Behind a row of four sanding heads, a robot's tool needs a carrier that links the arm to the row. All positions are from the arm's flange axis, (across, up).

The arm's adapter has four M6 threads on a grid 44 across and 64 up, a 29.8 spigot in the middle and a 5 mm pin at (36, 0). Three posts hold the row, each with an M8 thread, at (0, 76), (0, −76) and (0, −290). A motor driver with two M6 threads at (−37, −170 ± 40) and a socket box with two at (−37, 128 ± 20) sit on the same side as the posts. Each head pushes back with up to 36 N. The arm's payload is tight, so grams count. Twenty a year.

All the interfaces lie in one plane, so a flat plate does the job: 8 mm 6061, laser-cut with its holes. The arm is centred by a 30 hole on the spigot. The pin's hole is reamed in a jig, because it sets the row's angle.

The outline is wide only where something is fixed: 102 across at the adapter, 78 beside the driver, 52 in the tail. Two windows take out more weight.

The tail ends 310 below the axis, 20 below the lowest post's hole, because nothing is fixed further down. The plate weighs 676 g. Run on to 452, the tail would add 142 mm of dead weight: 84 g, even with a third window in it.

The weakest section is at the driver's upper hole, where 37 mm of width remain. If the two lower heads pushed only on the lowest post, 72 N at 160 mm would give 11.5 N m there, or 29 MPa. That is low for 6061-T6.

Edges are broken on the mill, since leads run past them.

CAD program (FreeCAD, mm):

```python
"""Back plate."""

import math
import FreeCAD as App
import Part
from FreeCAD import Vector

CLEAR = {3: 3.4, 4: 4.5, 5: 5.5, 6: 6.6, 8: 9, 10: 11, 12: 13.5, 16: 17.5}
LINK_DOWEL = (5, 16)
BACK_PLATE = 8
STANDOFFS = (76, -76, -290)


def grid(width, height, x=0, y=0):
    return [(x + u * width / 2, y + v * height / 2) for u, v in ((1, 1), (-1, 1), (-1, -1), (1, -1))]


def outline(corners):
    """A polygon of rounded (u, v, radius) corners."""
    points = [Vector(u, v, 0) for u, v, _ in corners]
    arcs = []
    for i, (u, v, radius) in enumerate(corners):
        corner = points[i]
        back = (points[i - 1] - corner).normalize()
        ahead = (points[(i + 1) % len(points)] - corner).normalize()
        half = back.getAngle(ahead) / 2
        reach = radius / math.tan(half)
        middle = (back + ahead).normalize() * (radius / math.sin(half) - radius)
        arcs.append((corner + back * reach, corner + middle, corner + ahead * reach))
    edges = []
    for arc, following in zip(arcs, arcs[1:] + arcs[:1]):
        edges.append(Part.Arc(*arc).toShape())
        edges.append(Part.LineSegment(arc[2], following[0]).toShape())
    return Part.Face(Part.Wire(edges))


def rounded_box(width, height, radius, x=0, y=0):
    return outline([(*p, radius) for p in grid(width, height, x, y)])


def holes(spots, d):
    """Cutters for through holes in the plate."""
    return [Part.makeCylinder(d / 2, BACK_PLATE + 2, Vector(u, v, -1)) for u, v in spots]


def window(width, height, radius, x, y):
    """Cutter for a rounded opening in the plate."""
    return rounded_box(width, height, radius, x, y).translated(Vector(0, 0, -1)).extrude(Vector(0, 0, BACK_PLATE + 2))


ADAPTER_SPOTS = grid(44, 64)
BACK_PLATE_CLOCK = holes([(36, 0)], LINK_DOWEL[0])
DRIVER_AT, TERMINAL_AT = (-37, -170), (-37, 128)
BACK_PLATE_HOLES = holes(ADAPTER_SPOTS, CLEAR[6])
BACK_PLATE_STUDS = holes([(0, z) for z in STANDOFFS], CLEAR[8])
BACK_PLATE_BOXES = holes([(y, z + k * apart) for (y, z), apart in ((DRIVER_AT, 40), (TERMINAL_AT, 20)) for k in (1, -1)], 6.6)

blank = outline([(-52, 164, 10), (-52, -226, 20), (-26, -270, 20), (-26, -310, 10), (26, -310, 10),
                 (26, -90, 20), (50, -56, 20), (50, 56, 20), (26, 90, 20), (26, 164, 10)]).extrude(Vector(0, 0, BACK_PLATE))

openings = [*holes([(0, 0)], 30), window(34, 140, 10, -3, -170), window(34, 50, 10, -3, 124)]

result = blank.cut([*BACK_PLATE_HOLES, *BACK_PLATE_STUDS, *BACK_PLATE_BOXES, *openings, *BACK_PLATE_CLOCK])
Part.show(result)
```
